The camera and rangefinder at the front of a quadcopter need a cover against knocks and spray, 100 a year. Both stand on a flat plate; measured from the camera's centre, its 29 mm wide body has a 22 mm lens on an axis 34.5 mm above the plate that ends 22 mm ahead, the rangefinder is 38 wide, 12 long and 12 high and is centred 15 mm ahead, and the plate has 3.4 mm holes for the cover 4 mm behind and 21 mm to either side. An aerial jack, 8 mm square and 9 mm high, also stands on the plate's centre line under the cover, 19 mm behind the camera's centre. Cables leave to the rear along the plate, and fingers must reach a 12 mm thumb screw on the aircraft's body, whose head ends 26 mm behind the camera's centre at 53 mm height.

This is a hood, open underneath and lowered over both instruments. I sinter it in PA12 with 2 mm walls: it has to take knocks, and 100 a year don't pay for a mould.

It is 53 mm wide, 56 mm long and 64 mm high. The front stands 25 mm ahead of the camera's centre, so the lens ends 3 mm behind the outer surface and is guarded by it. The opening is 24 mm, 1 mm clear all round. It isn't sealed, so driven rain can reach the lens.

The back is upright for only 20 mm and then slopes forward. At the thumb screw's height that leaves about 16 mm in front of its head for fingers.

A notch 28 mm wide and 18 mm high in the back lets the cables out. Two bosses, 8 mm across and 11 mm high, take tapping screws from under the plate. They pass the camera by 2.5 mm on each side as the hood is lowered.

CAD program (CadQuery, mm):

```python
"""Nose housing. Its origin is under the middle of its front face."""

import cadquery as cq

LARGE_PILOT = 2.3
NOSE_W, NOSE_WALL, NOSE_FRONT, NOSE_BACK, NOSE_H = 53, 2, -194, -138, 64
NOSE_BROW, NOSE_RIDGE, NOSE_HEEL = 44, (-174, -166), 20  # before rounding: the front's upper corner less 8; the top's front edge plus 8, and its rear edge; height of the back
NOSE_SCREWS, NOSE_BOSS, NOSE_NOTCH, LENS_HOLE = [(-21, -165), (21, -165)], (8, 11), (28, 18), 24
CAMERA = (29, 16, 29)
CAMERA_SPACER = 20
LENS_Z = CAMERA_SPACER + CAMERA[2] / 2  # over the payload plate

back, (ridge, nape) = NOSE_BACK - NOSE_FRONT, (y - NOSE_FRONT for y in NOSE_RIDGE)

nose = (
    cq.Workplane("YZ")
    .polyline([(0, 0), (back, 0), (back, NOSE_HEEL), (nape, NOSE_H), (ridge - 8, NOSE_H), (0, NOSE_BROW + 8)])
    .close()
    .extrude(NOSE_W / 2, both=True)
)
nose = nose.edges("|X").edges("<Y").edges(">Z").fillet(16)
nose = nose.edges("|X").edges(">Z").fillet(4)
nose = nose.faces("<Z").shell(-NOSE_WALL)
nose = nose.faces("<X or >X").edges("not <Z").chamfer(1)

bosses = (
    cq.Workplane("XY")
    .pushPoints([(x, y - NOSE_FRONT) for x, y in NOSE_SCREWS])
    .circle(NOSE_BOSS[0] / 2)
    .circle(LARGE_PILOT / 2)
    .extrude(NOSE_BOSS[1])
)
lens_hole = (
    cq.Workplane("XZ")
    .center(0, LENS_Z)
    .circle(LENS_HOLE / 2)
    .extrude(1.5 * NOSE_WALL, both=True)
)
notch = (
    cq.Workplane("XY", origin=(0, back, 0))
    .box(NOSE_NOTCH[0], 3 * NOSE_WALL, NOSE_NOTCH[1], centered=(True, True, False))
)

result = nose.union(bosses).cut(lens_hole).cut(notch)
```
